A child opens this door to swap the cell of a toy quadcopter, by hand and with no more than 10 N. Measure from the hinge's axis.

The bay is 26.4 mm wide, and its floor is 0.95 mm below the axis. Slots 2.0 mm wide in its side walls, open at the top until a lid closes them, reach 1.65 mm outward. The lid's underside is 11.2 mm above the axis. It has a window 10.8 mm wide whose rear edge lies 15.5 mm behind the axis; that is where the door can latch. In the middle a stop 8 mm wide hangs 0.75 mm below the lid, its rear face 0.78 mm in front of the axis; the door shuts against it. The cell ends 1.5 mm in front of the axis and pushes back with 9 N in a fall. Two leads of 1.4 mm cross 8 mm above the axis, 8 to 12 mm left of the middle. A pull tab 4.6 mm wide crosses 9 mm up, centred 8 mm to the right. The door swings back and down by 90 degrees, hundreds of times. Straight-opening mould, 100,000 a year.

Hundreds of openings on a sprung latch call for a tough plastic, so door, pegs and latch are one moulding in PA6. The pegs are 1.8 mm thick, with 0.2 mm of play in their slots, and drop in before the lid goes on.

Only a strip 10 mm wide rises to the lid. On both sides the door stops 7 mm above the axis, so leads and pull tab pass over its shoulders. From the strip's top an arm runs back to a barb, which stands 1.6 mm into the lid's window. To let go, the barb must drop by that much. For a plain arm the strain would be 1.5 × 1.25 × 1.6 / 14.4² = 1.4%, which nylon takes repeatedly, and the taper from 1.25 to 0.95 mm spreads it. Behind the barb the arm turns down into a tab for a finger. The barb's front slopes, so the door shuts with a push. The mould parts through the pegs and steps up to the latch.

CAD program (CadQuery, mm):

```python
"""Battery door."""

import math
import cadquery as cq

WALL = 0.75
PLATE = 0.9
BELLY_Z = 74
STERN_Z = 86.3
BAY_WIDTH = 26.4
BAY_FLOOR = BELLY_Z + PLATE
LID_Z = STERN_Z + WALL
HINGE_Y = 32
HINGE_Z = BAY_FLOOR + 0.95
HINGE_D = 1.8
PEG_LENGTH = 1.5
DOOR_TOP, DOOR_SHOULDER, DOOR_LEAN = LID_Z - 0.3, 7, 0.15  # the lead and the pull tab pass over the door's shoulders
LATCH_WIDTH = 10
LATCH_ROOT = 1.25
LATCH_TIP = 0.95
FINGER_TAB = (20, 1.8)  # the tab's end, behind and above the hinge
CATCH_Y, CATCH_PLAY, BARB = 47.5, 0.15, 1.6  # play takes 0.5 of the barb


def pad(length, width, root, tip, draft=0.5):
    """A rib, block or pocket from the height root to the height tip, where it measures length x width."""
    more = abs(tip - root) * math.tan(math.radians(draft))
    return (
        cq.Workplane(cq.Plane((0, 0, root), (1, 0, 0), (0, 0, tip - root)))
        .rect(length + 2 * more, width + 2 * more)
        .extrude(abs(tip - root), taper=draft)
    )


half, height = HINGE_D / 2, DOOR_TOP - HINGE_Z
catch, barb = CATCH_Y - HINGE_Y - CATCH_PLAY, LID_Z + BARB - HINGE_Z

outline = pad(BAY_WIDTH - 0.6, 6, 0, DOOR_SHOULDER).union(pad(LATCH_WIDTH, 6, 0, height, draft=0))
hinge = cq.Workplane("XY").cylinder(BAY_WIDTH + 2 * PEG_LENGTH, half).rotate((0, 0, 0), (0, 1, 0), 90)

# the latch: an arm, a barb with its lead-in, and a tab; a finger on the tab bends the barb down
y, z = FINGER_TAB
latch = (
    cq.Workplane("YZ")
    .polyline([
        (0, height - LATCH_ROOT), (catch + 0.2, height - LATCH_TIP), (y - 1.5, z), (y, z), (y, z + 0.6),
        (catch + 1.2, height), (catch + 0.05, height), (catch - 0.3, barb), (catch - 0.9, barb),
        (catch - 4, height), (0, height),
    ])
    .close()
    .extrude(LATCH_WIDTH / 2, both=True)
)

door = (
    cq.Workplane("YZ")
    .polyline([(-half, 0), (half, 0), (half + 0.1, height), (DOOR_LEAN - half, height)])
    .close()
    .extrude(BAY_WIDTH / 2, both=True)
    .intersect(outline)
    .union(hinge)
    .union(latch)
)

result = door
```
